This part latches the lid of a pocket glasses case and returns its push button. It sits inside the front wall. Origin: button centre, on the wall's inner face; x along the wall, y up.

- Two rivets at x = ±29 have shoulders 1.7 across and 0.7 long, under 2.8 mm heads. They hold it to the wall.
- The button's back rests 1.4 mm in from the wall. It has two pegs, 1.6 x 1, at x = ±2.2, to be staked over.
- The lid's catch lip is 5.8 long. Shut, it lies at y = 2.3 to 2.6 and reaches 0.86 in from the wall's inner face. It comes down from above and must be held with 0.5 to 0.8 mm of overlap.
- Stroke 1.1 mm. Release below 6 N, and press outward with about 2 N at rest.

Sweat reaches it. We need 200,000 a year.

One strip can be catch and spring together. I choose 0.5 mm stainless 304, stamped in a progressive die and ordered quarter-hard.

It is 63 x 4 mm and hat-shaped. Once it is riveted in, the middle stands 1.4 mm off the wall for the button, feet near x = ±15 rest on the wall and the ends fall back 0.2 mm toward the rivet heads. Their 2.5 x 1.9 slots let them slide on the shoulders. Over the 58 mm span, 48EI/L³ gives 2.0 N/mm and the tongue stiffens it a little, so I estimate that 1.1 mm of stroke adds 2.5 N to the 2.2 N at rest.

The program draws the leaf as the die must leave it. Stamped to the shape in which it lies once riveted, it would press with 0 N at rest, so each end is bent 3° further back at its foot, which is 0.73 mm at the rivet. Fitting then also bows the middle in by about 0.3 mm, so the die sets the middle 1.1 mm off the wall instead of 1.4. Together that is about 1.0 mm of bow, which at 2.5/1.1 = 2.3 N/mm gives the 2.2 N or so.

A tapered tongue rises to y = 6.2 and carries the barb, a pressed hood sheared along its lower edge at y = 2.75. It stands 1.2 mm out, overlaps the lip by 0.65 mm and leaves 0.15 mm of play above it. Its upper side slopes, so that the lip can push past.

At 4.7 N the 4 mm strip beside the tongue carries 335 MPa; quarter-hard strip stands about 515.

The part in CadQuery (millimetres):

```python
"""Latch leaf, as the die leaves it, before it is riveted in. x along the wall, y up, z toward the wall.

z = 0 is the back of the leaf's middle, which riveting brings to 1.9 mm in from the wall's inner face.
"""

import math

import cadquery as cq

PLAY = 0.1  # round punched parts
RIVET_X = 29
LEAF_L, LEAF_W, LEAF_T, LEAF_CORNER = 63, 4, 0.5, 0.5
LEAF_BOW = 1.1  # riveting bows the middle in to 1.4
LEAF_FLAT = 9
LEAF_FOOT = 15
LEAF_BEND_R = 4
LEAF_PRELOAD = 3  # degrees that each end is bent further back at its foot, so that the riveted leaf presses on the wall
RIVET_PLAY = 0.2  # the rivets clamp the wall with their shoulders, on which the leaf's slotted ends slide and tilt
RIVET_SLOT = (2.5, 1.9)
TONGUE_ROOT, TONGUE_TIP, TONGUE_TOP = 10.5, 6, 6.2
BARB_L, BARB_W, BARB_H, BARB_Y = 4.8, 2.2, 1.2, 2.75
BUTTON_T = 1
PEG_X = 2.2
PEG_W = 1.6


def mirrored(corners):
    """A whole outline from the corners (x, y, radius) of its right half."""
    return [*corners, *[(-x, y, r) for x, y, r in corners[::-1] if x]]


def rounded(corners):
    """A polygon with a radius at each corner."""
    points = [corner[:2] for corner in corners]
    outline = cq.Sketch().polygon([*points, points[0]])
    for x, y, r in corners:
        if r:
            outline = outline.reset().vertices(cq.selectors.NearestToPointSelector((x, y, 0))).fillet(r)
    return outline.reset()


def leaf_corners(length=LEAF_L):
    return [(x, y, LEAF_CORNER) for x, y in ((length / 2, -LEAF_W / 2), (length / 2, LEAF_W / 2), (TONGUE_ROOT / 2, LEAF_W / 2), (TONGUE_TIP / 2, TONGUE_TOP))]


LEAF_DROP = RIVET_PLAY + (LEAF_L / 2 - LEAF_FOOT) * math.tan(math.radians(LEAF_PRELOAD))
LEAF_LINE = [(LEAF_FLAT, 0), (LEAF_FOOT, LEAF_BOW), (LEAF_L / 2, LEAF_BOW - LEAF_DROP)]


def leaf_side(offset, radii):
    """Corners of one face of the bent strip, offset from its middle line."""
    slopes = [math.atan2(z1 - z0, x1 - x0) for (x0, z0), (x1, z1) in zip(LEAF_LINE, LEAF_LINE[1:])]
    corners = []
    for (x, z), before, after, r in zip(LEAF_LINE, [0, *slopes], [*slopes, slopes[-1]], radii):
        middle = (before + after) / 2
        reach = offset / math.cos((after - before) / 2)
        corners.append((x - reach * math.sin(middle), z + LEAF_T / 2 + reach * math.cos(middle), r))
    return corners


# the bent strip, seen from its edge
lower = leaf_side(-LEAF_T / 2, (LEAF_BEND_R + LEAF_T, LEAF_BEND_R, 0))
upper = leaf_side(LEAF_T / 2, (LEAF_BEND_R, LEAF_BEND_R + LEAF_T, 0))
strip = (
    cq.Workplane("XZ")
    .placeSketch(rounded(mirrored([*lower, *upper[::-1]])))
    .extrude(TONGUE_TOP, both=True)
)

# the flat outline with its slots
blank = (
    cq.Workplane("XY")
    .placeSketch(rounded(mirrored(leaf_corners())))
    .extrude(LEAF_BOW + LEAF_T)
)
slots = (
    cq.Workplane("XY")
    .rarray(2 * RIVET_X, 1, 2, 1)
    .slot2D(*RIVET_SLOT)
    .extrude(LEAF_BOW + LEAF_T)
)
peg_holes = (
    cq.Workplane("XY")
    .rarray(2 * PEG_X, 1, 2, 1)
    .rect(PEG_W + 2 * PLAY, BUTTON_T + 2 * PLAY)
    .extrude(LEAF_BOW + LEAF_T)
)
leaf = strip.intersect(blank.cut(slots).cut(peg_holes))

# barb: a hood, sheared along its lower edge
barb = cq.Workplane("XZ", origin=(0, BARB_Y + BARB_W, 0)).wedge(
    BARB_L, BARB_H, BARB_W, BARB_H, BARB_W, BARB_L - BARB_H, BARB_W, centered=(True, False, False)
)
leaf = leaf.union(barb.translate((0, 0, LEAF_T))).cut(barb)

result = leaf
```
